A robot that kneels needs 40 of these a year: the outboard wall of the left shin, with the knee's cap, on dry desks. From the knee axis (x forward, y outboard, z up), the knee drive's disc faces it at y = 14.5, with six M2 holes on 12 mm and a 6 mm counterbore, and stalls at 1.5 N m; the thigh's end, 26 mm wide and 13.8 mm in radius, folds 0 to 144° inside the cap with a loop of leads in front of it. At z = -110 a 3 x 8 x 3 mm bearing enters from inside, under a cover with four M2 screws on 14.5 mm; a spacer ends at y = 14.5, x = 12, z = -15.5 (M2), and a drive's face with an M2 hole lies at y = 8.5, x = 3, z = -93.5. Cranks turn inside y = 14.1, and the cap has to match the right one, on which the robot kneels with up to 15 N.

The cranks and the knee's disc fix the inner face at y = 14.5. The wall is therefore a flat plate, 2.5 mm thick, with everything else added to it.

At stall each of the six knee screws takes 1.5 N m / 6 / 6 mm = 42 N. They are countersunk, so their cones carry it without slip, and a spigot centres the plate on the disc.

The kneecap belongs to this half as far as y = -14.5, so the seam lies near its inboard edge and not in the middle. Its front is about 2 mm thick, and it leaves room for the thigh's end and the leads.

A post reaches in to the lower drive's face and ties the plate to it; the spacer's screw does the same near the knee. At the ankle a 3 mm thick boss holds the bearing, with a lead-in on the inside, and the cover's inserts.

It is PA12, powder-printed outer face up with the layers along the limb, and the bearing seat is reamed. A window, small holes and shallow lines break up the outside.

CAD program (CadQuery, mm):

```python
"""Shin outer left."""

from math import cos, radians, sin
import cadquery as cq

SHIN = 110
FIT = 0.1
FACE = 14.5
CHEEK_Y = 17
LINE = 0.4
SHIN_ANKLE = [(16, -99), (12.5, -109), (0, -125, 10), (-13, -106)]
SHIN_OUTER = [
    (-19, 12), (-14, 16), (-8, 15), (-3, 20.5), (6, 24), (20.5, 23.5), (20, -18), (20, -30), *SHIN_ANKLE, (-13, -96), (-10, -57),
    (-19, -43, 8), (-15, -16),
]
KNEECAP = [(8, 12), (16, 21), (17.5, 26.5), (22, 25), (27.5, 14), (29, -8), (20, -18), (8, -18)]
KNEE_ROOM = [(0, 30), (18.5, 30), (18.5, 24.3), (20.7, 23.3), (25.5, 13.6), (27, -7.5), (21, -14), (24, -17), (24, -20), (0, -20)]
SHIN_WINDOW = [(1, -30.5), (7, -29.5), (10.5, -32, 2), (9.5, -38, 4), (3.5, -42), (3.5, -36, 2)]
SHIN_HOLES, SHIN_DOT = [(-4, -41), (-0.5, -37), (5, -46), (4, -24), (13, -30)], (15, -59)
SHIN_GROOVE = [(-20, -68.5), (25, -71.5), (25, -72.1), (-20, -69.1)]
SHIN_STEP = [(-25, -28), (3, -30.5), (9, -31), (25, -34.5), (25, -35.3), (9, -31.8), (3, -31.3), (-25, -28.8)]
SHIN_RIDGE = [(-11.5, -96), (-9, -96), (-6, -58), (-8.5, -58)]
CAP_R = 10.5
SERVO_T = 23
HORN_PCD = 12
CASE_HOLES = (12.5, 20.5)
HORN_WELL, HORN_HOLE = (6, 1), 2.8  # the counterbore of a horn's own screw, and the hole by which a link leaves that free
ANKLE_BEARING = (3, 8, 3)
M2_CLEAR = 2.2
HEAD_BORE = 3.4
INSERT_D = 3
BOSS_D = 6.5
FLAT_D, FLAT_BORE = 3.5, 4.1  # every screw that enters a servo is countersunk: its cone leaves the link no play to slip in
HORN_GRIP = 2.4
CASE_GRIP = 1.5
POST_GRIP = 5.5
SPIGOT_H = 0.8
ANKLE_SERVO_Y = SERVO_T / 2 - FACE
HEEL_SERVO = (3, ANKLE_SERVO_Y, -73)
BLIND_LEAD = 0.5
STANDOFF = (12, -15.5)


def circle_of(count, diameter):
    return [(diameter / 2 * cos(radians(a)), diameter / 2 * sin(radians(a))) for a in range(0, 360, 360 // count)]


LEG_HINGE_SCREWS = [(x, FACE + HORN_GRIP, z) for z, x in circle_of(6, HORN_PCD)]
HEEL_CASE_SCREW = (HEEL_SERVO[0], ANKLE_SERVO_Y + SERVO_T / 2 + POST_GRIP, HEEL_SERVO[2] - CASE_HOLES[1])
STANDOFF_SCREW = (STANDOFF[0], FACE + CASE_GRIP, STANDOFF[1])
CAP_PCD = 14.5
CAP = (0, CHEEK_Y, -SHIN)
CAP_INSERTS = [(x, CHEEK_Y, z - SHIN) for x, z in circle_of(4, CAP_PCD)]


def slab(corners, start, end, bevel=0):
    """An outline of (x, z) or (x, z, radius) extruded along y, with the edges of its last face bevelled."""
    part = (
        cq.Workplane("XZ", origin=(0, start, 0))
        .polyline([corner[:2] for corner in corners])
        .close()
        .extrude(start - end)
    )
    for x, z, *radius in corners:
        if radius:
            corner = cq.selectors.NearestToPointSelector((x, (start + end) / 2, z))
            part = part.edges("|Y").edges(corner).fillet(radius[0])
    if bevel:
        part = part.faces(">Y").edges().chamfer(bevel)
    return part


def rods(centres, d, start, end):
    """Cylinders along y, through centres given as (x, z)."""
    return cq.Workplane("XZ", origin=(0, start, 0)).pushPoints(centres).circle(d / 2).extrude(start - end)


def turned(profile):
    """A profile of (radius, y) revolved about y."""
    return cq.Workplane("XY").polyline(profile).close().revolve(360, (0, 0, 0), (0, 1, 0))


def screw_hole(grip, reach=4, d=M2_CLEAR):
    """A clearance hole, counterbored from the seat outward."""
    return turned([(0, -grip - 0.1), (d / 2, -grip - 0.1), (d / 2, 0), (HEAD_BORE / 2, 0), (HEAD_BORE / 2, reach), (0, reach)])


def countersink(grip, reach=4, d=M2_CLEAR):
    """A clearance hole for a flat head, counterbored from the head's top outward."""
    hole, bore, head = d / 2, FLAT_BORE / 2, FLAT_D / 2
    return turned([(0, -grip - 0.1), (hole, -grip - 0.1), (hole, hole - head), (bore, bore - head), (bore, reach), (0, reach)])


def insert_hole(depth=5):
    """A hole for an M2 heat-set insert, with a lead-in."""
    return turned([(0, -depth), (INSERT_D / 2, -depth), (INSERT_D / 2, -0.3), (INSERT_D / 2 + 0.3, 0), (0, 0)])


def spigot(d, start, end):
    """A pilot along y, with a lead-in at its start."""
    return turned([(0, start), (d / 2 - 0.3, start), (d / 2, start + 0.3), (d / 2, end), (0, end)])


def shin_skin():
    return (
        slab(SHIN_OUTER, FACE, CHEEK_Y, bevel=1.3)
        .union(slab(KNEECAP, -FACE, CHEEK_Y, bevel=2.5))  # the kneecap
        .cut(slab(KNEE_ROOM, -FACE, FACE))
    )


def shin_body():
    _, outside, width = ANKLE_BEARING
    # a whole boss round the inserts, under the cap
    body = shin_skin().union(rods([(0, -SHIN)], 2 * CAP_R - 0.4, CHEEK_Y - width, CHEEK_Y))
    # the seat of an MR83, which enters from the inside
    bearing = turned([(0, -width), (outside / 2 + BLIND_LEAD, -width), (outside / 2, BLIND_LEAD - width), (outside / 2, 0), (0, 0)])
    body = body.cut(bearing.translate(CAP))
    for mouth in CAP_INSERTS:
        body = body.cut(insert_hole(width).translate(mouth))
    # The spigot by which a printed link finds a horn's counterbore.
    body = body.union(spigot(HORN_WELL[0] - 2 * FIT, FACE - SPIGOT_H, FACE))
    # The ring of screw holes, and the hole over the horn's own screw.
    for seat in LEG_HINGE_SCREWS:
        body = body.cut(countersink(HORN_GRIP).translate(seat))
    return body.cut(rods([(0, 0)], HORN_HOLE, FACE - 1, FACE + HORN_GRIP + 4))


def make_shin_outer_left():
    x, y, z = HEEL_CASE_SCREW
    return (
        shin_body()
        .union(rods([(x, z)], BOSS_D, y - POST_GRIP, y + 1.5))
        .cut(countersink(POST_GRIP).translate(HEEL_CASE_SCREW))
        .cut(screw_hole(CASE_GRIP).translate(STANDOFF_SCREW))
        .cut(slab(SHIN_WINDOW, FACE, CHEEK_Y))
        .cut(rods(SHIN_HOLES, M2_CLEAR, FACE, CHEEK_Y))
        .cut(rods([SHIN_DOT], 1, CHEEK_Y - 1, CHEEK_Y))
        .cut(slab(SHIN_GROOVE, CHEEK_Y - LINE, CHEEK_Y))
        .cut(slab(SHIN_STEP, CHEEK_Y - LINE, CHEEK_Y))
        .union(slab(SHIN_RIDGE, CHEEK_Y - LINE, CHEEK_Y + 0.6, bevel=0.5))
    )


result = make_shin_outer_left()
```
